The rear cover of a robot slides in like a drawer and needs fixing at its lower edge, with screws put in from behind. Your part ties that edge to the shelf above it.

Take the shelf's underside as height zero and measure inward from the cover's inner face. The shelf, 2 mm thick, has two 4.5 mm holes, 24 apart and 10.8 inward, for M4 screws from above. The cover is 3 mm thick and has two countersunk M4 holes, also 24 apart, 12 below the shelf. Behind lies a plastic wall, 21 inward. A charging socket below leaves 23 of height. Nobody can hold a nut in there.

The cover carries no lifting load; allow 50 N outward for a tug at its edge. Indoor use, 2,000 a year.

Two faces at right angles, each with two screws, call for a small angle. I cut it from 1.5 mm DC01, bend it once and zinc plate it. Since no hand fits behind, all four holes take M4 clinch nuts, pressed in before assembly.

The leg hangs 20 mm down, which clears the charging socket by about 3. The foot runs 17.5 mm inward and stops about 3 short of the plastic wall. The outer face stands 0.3 mm inside the cover, so the leg does not hold the cover off as it slides home, and the screws draw it in.

A 50 N tug 12 mm below the shelf makes 600 N mm. Across the foot's two holes 29 mm of width is left, a modulus of 11 mm³, so the stress is about 55 MPa, well below yield. The piece is 40 mm wide, which leaves 5 mm of steel outside each hole.

The model, in OpenSCAD:

```openscad
// Shell bracket.

$fn = 96;
eps = 0.01;

THIN_STEEL = 1.5;
CLINCH_HOLE = 5.4;  // for M4
SHELL_BRACKET = [20, 17.5, 40];  // down, foot, wide
SHELL_BRACKET_HOLES = [12, 10.5, 24];  // down, inward, span
CORNER_RADIUS = 4;

// Rectangle right of and below the origin, with its corner there rounded.
module bend(long, deep, r) {
    hull() {
        translate([r, -r]) circle(r);
        translate([r, -deep]) square([long - r, deep]);
        translate([0, -deep]) square([long, deep - r]);
    }
}

// Sheet bent at an inner radius of one thickness, long in y.
module folded(down, foot, thick, long) {
    rotate([90, 0, 0])
        linear_extrude(long, center = true)
            difference() {
                bend(foot, down, 2 * thick);
                translate([thick, -thick]) bend(foot, down, thick);
            }
}

// Cutter that rounds a sheet's corner at the origin, the sheet lying towards -x and -y.
module round_corner(r, thick) {
    translate([0, 0, -eps])
        linear_extrude(thick + 2 * eps)
            translate([-r, -r])
                difference() {
                    square(r + eps);
                    circle(r);
                }
}

// Cuts through holes along z.
module holes(spots, d) {
    for (spot = spots)
        translate(spot) cylinder(d = d, h = 1400, center = true);
}

// About its outer edge: the foot runs along x under z = 0, and the other leg hangs down.
module hanging_angle(down, foot, wide) {
    t = THIN_STEEL;
    difference() {
        folded(down, foot, t, wide);
        for (side = [0, 1])
            mirror([0, side, 0]) {
                translate([foot, wide / 2, -t])
                    round_corner(CORNER_RADIUS, t);
                translate([0, wide / 2, -down])
                    rotate([0, 90, 0])
                        round_corner(CORNER_RADIUS, t);
            }
    }
}

down = SHELL_BRACKET_HOLES[0];
inward = SHELL_BRACKET_HOLES[1];
span = SHELL_BRACKET_HOLES[2];

difference() {
    hanging_angle(SHELL_BRACKET[0], SHELL_BRACKET[1], SHELL_BRACKET[2]);
    holes([for (y = [-span / 2, span / 2]) [inward, y]], CLINCH_HOLE);
    rotate([90, 0, 90])
        holes([for (y = [-span / 2, span / 2]) [y, -down]], CLINCH_HOLE);
}
```
